Background: a robot has four large servo motors; behind each motor's end shield this cover encloses the brake and carries the encoder.

Requirements (mm from the shield's rear face):
- Shield: 130 square, with a centring step of 113.96, 2 high.
- Brake inside: 100 across, up to 37, with leads to bend behind it.
- Encoder outside: seat at 61, 56 across, two M3 screws on the y line, 46 apart. The 8 mm shaft and a lead at x -36 pass through to it.
- Over the encoder comes a cap with a rim of 112 and four M4 screws on a circle of 101, at 45°.
- Four M5 tie screws at (58, 33), (-33, 58), (-58, -33) and (33, -58) clamp cover and shield to the housing.
- The motor's four M8 mounting screws, heads 13 across, lie further forward on a circle of 145, at 45°, and are driven from behind.
- Spray and knocks. 800 a year.

The M8 screws have to be reached past the cover, so its square corners are notched. Each notch has a radius of 8.5 about the screw's axis, which leaves 2 round the head. The cover is milled from 6061-T6, which keeps the motor light.

It is 61 long, to bring the encoder to its seat. A round room of 114 slides over the shield's step and centres the cover. The room is 53 deep, so 16 remain behind the brake for the leads. Walls are 8 at the flats and about 7 at the notches, enough to take knocks.

The 8 mm end wall gives the cap's M4 and the encoder's M3 screws their threads. It has a 12 hole for the shaft and a 5 hole for the encoder's lead; both lie under the cap, so they need no seal. Against spray, liquid gasket seals the cover's joints with the shield and the cap, and thread-locking compound seals the cap's screws, whose holes go through into the room.

The tie screws run the whole length outside the room, and their heads sit in counterbores 6 deep.

The part in CadQuery (millimetres):

```python
"""Main servo cover. z = 0 is the motor's mounting face; the shield's rear face is at z = 104."""

import math
import cadquery as cq

LEAD = 0.5


def polar(r, angle):
    return r * math.cos(math.radians(angle)), r * math.sin(math.radians(angle))


def circle_of(d, count, start=0):
    return [polar(d / 2, start + 360 * k / count) for k in range(count)]


# 130 frame, 9 N m, 2.8 kW, for J1, J3 and the table
width, notch, notch_r = 130, 42.8, 8.5
shield, length, end_wall, cover_d = 104, 165, 8, 114
ties, tie_sunk = [(58, 33), (-33, 58), (-58, -33), (33, -58)], 6
tie_clearance, tie_counterbore = 5.5, 10
encoder_circle, encoder_m = 46, 3
CAP_CIRCLE = circle_of(101, 4, 45)

# The motor's section: a square, with a notch over each mounting screw
base = cq.Workplane("XY", origin=(0, 0, shield))
cover = (
    base.rect(width, 2 * notch)
    .extrude(length - shield)
    .union(base.rect(2 * notch, width).extrude(length - shield))
)
cover = (
    cover.edges("|Z")
    .edges(cq.selectors.BoxSelector((-notch - 1, -notch - 1, shield), (notch + 1, notch + 1, length)))
    .fillet(notch_r)
)
cover = cover.edges("|Z and (>X or <X or >Y or <Y)").fillet(2)

# The room for the brake and encoder, with a lead-in
cover = cover.cut(base.circle(cover_d / 2).extrude(length - end_wall - shield))
cover = cover.faces("<Z").edges(cq.selectors.RadiusNthSelector(-1)).chamfer(LEAD)

cover = (
    cover.faces(">Z")
    .workplane(origin=(0, 0, length))
    .pushPoints(ties)
    .cboreHole(tie_clearance, tie_counterbore, tie_sunk)
    .pushPoints(CAP_CIRCLE)
    .hole(4)
    .pushPoints(circle_of(encoder_circle, 2, 90))
    .hole(encoder_m)
    .pushPoints([(-36, 0)])  # encoder way
    .hole(5)
    .pushPoints([(0, 0)])  # shaft hole
    .hole(12)
)

result = cover
```
